Please design the panel that closes the foot of a wafer dryer's front. It comes off from the front when the gas filters behind it are changed.

Heights are from the ground, depths from the machine's front face.

- The side walls' front edges stand 19.05 mm deep, and their outer faces are 470 mm apart. They start 60 mm up.
- Four blocks behind the panel have M6 threads, 214 mm left and right of the middle, 115 and 430 mm up. The screws are M6 x 30 with button heads 3.3 mm high, under snap-in caps for 12 mm holes that reach 4 mm in.
- The next panel above is 19.05 mm thick and leans back 10 degrees. Its face starts from the front plane at 480 mm, and its square-cut lower edge lies 0.75 mm up the slope.
- A shelf inside comes forward to 19.5 mm.

The panel carries only itself. Drops of dilute acid run down it. Quantity: 150 a year.

The leaning panel above decides the one unusual feature. Its square lower edge dips toward the rear and reaches down to 477.4 mm, while this panel's top is at 479.25, for an even 1.5 mm seam in front. Left square, the two would overlap by 1.8 mm. So the top edge has a rebate at the back, 4 mm down and 14 mm deep, and the 5 mm left in front keeps the seam neat.

The rest is a routed rectangle, 470 x 419.25 mm, of 19.05 mm polypropylene, which acid does not attack and which has no paint to scratch. That thickness fills the space before the walls and stays 0.4 mm clear of the shelf.

Each screw passes a 6.6 mm hole, sunk 12 mm wide and 9 mm deep. Head and cap need 7.3 mm of that. The face's edges are rounded to 1.5 mm. At about 3.4 kg, one person can lift it off.

The model, in CadQuery:

```python
"""Base panel, seen from the front: y runs up from its lower edge, 60 mm above the ground."""

import cadquery as cq


def both_sides(*points):
    return [(side * x, y) for x, y in points for side in (-1, 1)]


PANEL = 19.05
WIDTH = 470
SKIRT = 60
KNEE = 480
SEAM, EDGE = 1.5, 1.5
REBATE = (4, 14)  # in the base panel, under the leaning one
PANEL_SCREW_X, PANEL_SCREW_SINK = 214, 9
BASE_SCREWS = both_sides((PANEL_SCREW_X, 55), (PANEL_SCREW_X, 370))


def front_panel(bottom, top, screws):
    """A front panel's blank, its face at z = 0, with eased edges and sunk screw holes."""
    return (
        cq.Workplane("XY", origin=(0, bottom, -PANEL))
        .box(WIDTH, top - bottom, PANEL, centered=(True, False, False))
        .faces(">Z")
        .edges()
        .fillet(EDGE)
        .faces(">Z")
        .workplane(origin=(0, 0, 0))
        .pushPoints(screws)
        .cboreHole(6.6, 12, PANEL_SCREW_SINK)
    )


height = KNEE - SKIRT - SEAM / 2
rebate = cq.Workplane("XY", origin=(0, height - REBATE[0], -PANEL)).box(
    WIDTH, *REBATE, centered=(True, False, False)
)

result = front_panel(0, height, BASE_SCREWS).cut(rebate)
```
